A robot's gripper hangs on two aluminium beams, each 30 mm square and 920 mm long, drilled with many holes to save weight. Each beam gets a light stiffener along both of its sides; this is that part.

The beam's side has M6 threads 13 mm below its top edge, at 130 and 420 mm to either side of the middle. Screws are M6 × 16 with 6 mm high heads.

Air cylinders stand on the beam, so nothing may rise above its top edge. Guide blocks hang below it, so nothing may go under its bottom edge. A sensor holder passes 15.5 mm from the beam's side, and the screw heads must clear it too. At the ends there is room for 1,200 mm in all.

The gripper weighs on the arm's payload. It takes shocks with every pack. We use 3,200 a year.

Stiffness for little weight calls for a thin section with its metal at the edges. An extruded channel of 6063-T6, 24 mm high, 14 mm deep and 3 mm thick, is sawn to 1,100 mm.

For bending up and down, one channel has 10,800 mm⁴. The undrilled beam has 67,500 mm⁴, so a pair adds about a third even if the screws pass no shear.

The channel lies with its back on the beam and its open side outward. The screw heads then sit inside it, 9 mm from the beam, and nothing stands out past the 14 mm flanges, which clear the sensor holder by 1.5 mm. In height it stays 1 mm under the beam's top edge.

Four 6.6 mm holes are drilled through the back in a jig. The sawn ends stand 90 mm past the beam, and their edges are broken by 0.4 mm for the hands that work there. The rail is anodised.

The model, in CadQuery:

```python
"""Rail.

x = 0 is its back, which lies on the beam's side; y runs along the beam from its middle.
z = 0 is the line of the screws, 13 mm below the beam's top edge.
"""

import cadquery as cq

EDGE_BREAK = 0.4  # on the edges of the sawn ends, which a hand meets
CLEAR = {3: 3.4, 4: 4.5, 5: 5.5, 6: 6.6, 8: 9, 10: 11, 12: 13.5, 16: 17.5}

RAIL_L, RAIL_T, RAIL_SCREWS = 1100, 3, (-420, -130, 130, 420)
RAIL = [(0, -12), (14, -12), (14, RAIL_T - 12), (RAIL_T, RAIL_T - 12), (RAIL_T, 12 - RAIL_T), (14, 12 - RAIL_T), (14, 12), (0, 12)]

screws = (
    cq.Workplane("YZ")
    .pushPoints([(y, 0) for y in RAIL_SCREWS])
    .circle(CLEAR[6] / 2)
    .extrude(RAIL_T + 2)
)

result = (
    cq.Workplane("XZ")
    .polyline(RAIL)
    .close()
    .extrude(RAIL_L / 2, both=True)
    .faces("|Y")
    .edges()
    .chamfer(EDGE_BREAK)
    .cut(screws)
)
```
